A folded medicine box for air delivery has four walls that aren't joined at the corners. Something has to go round them and hold them together, and give the box a clean white outside for labels.

The box measures 187 × 191 mm outside and is 186 mm high. Its upright corners are open: each wall stops 4 mm short of them. It carries up to 1.5 kg, which presses on the walls from within when the box swings or is set down. The flaps on top must still open, and the bottom must stand flat. The piece has to slide over the finished box from above and is then glued on. Weight counts, as it flies. 150 a year.

Outward pressure on the walls becomes plain tension in a closed band, and thin card is strong enough for that. I use white card of 0.5 mm, cut as a strip and wrapped round a form of the box's size.

The band follows the box, 187 × 191 mm inside, with 3 mm corners that begin 1 mm past the walls' edges, so it holds the walls where they belong. It is 181 mm high and stops 2.5 mm short of the box's top and bottom, which keeps it off the ground and below the lid.

A butt joint couldn't take the tension, so one end laps the other. It comes round a rear corner and lies over the other end, which stops 5 mm from that corner. The overlap is 30 mm wide over the full height, with 0.1 mm of glue. The lap is on the rear face, so the other three faces are smooth.

CAD program (build123d, mm):

```python
"""Box facing."""

from build123d import *

BOX = (187, 191, 186)
CARD_T = 1.5
FACING_T = 0.5
FACING_MARGIN = 2.5
FACING_LAP, FACING_GLUE = (5, 35), 0.1  # the facing's ends on the rear face (+y), from the corner at +x

fold, lap, (x, y) = 2 * CARD_T, FACING_T + FACING_GLUE, (BOX[0] / 2, BOX[1] / 2)
with BuildPart() as facing:  # a closed band: one end is glued over the other
    with BuildSketch():
        RectangleRounded(BOX[0] + 2 * FACING_T, BOX[1] + 2 * FACING_T, fold + FACING_T)
        RectangleRounded(*BOX[:2], fold, mode=Mode.SUBTRACT)
        with Locations((x, y)):
            Rectangle(2 * FACING_LAP[0], 2 * FACING_LAP[0], mode=Mode.SUBTRACT)
    with BuildSketch(), Locations((0, lap)):
        RectangleRounded(BOX[0] + 2 * FACING_T, BOX[1] + 2 * FACING_T, fold + FACING_T)
        RectangleRounded(*BOX[:2], fold, mode=Mode.SUBTRACT)
        with Locations((x, y)):
            Rectangle(2 * FACING_LAP[1], 2 * FACING_LAP[1], mode=Mode.INTERSECT)
    extrude(amount=BOX[2] - 2 * FACING_MARGIN)

result = facing.part
```
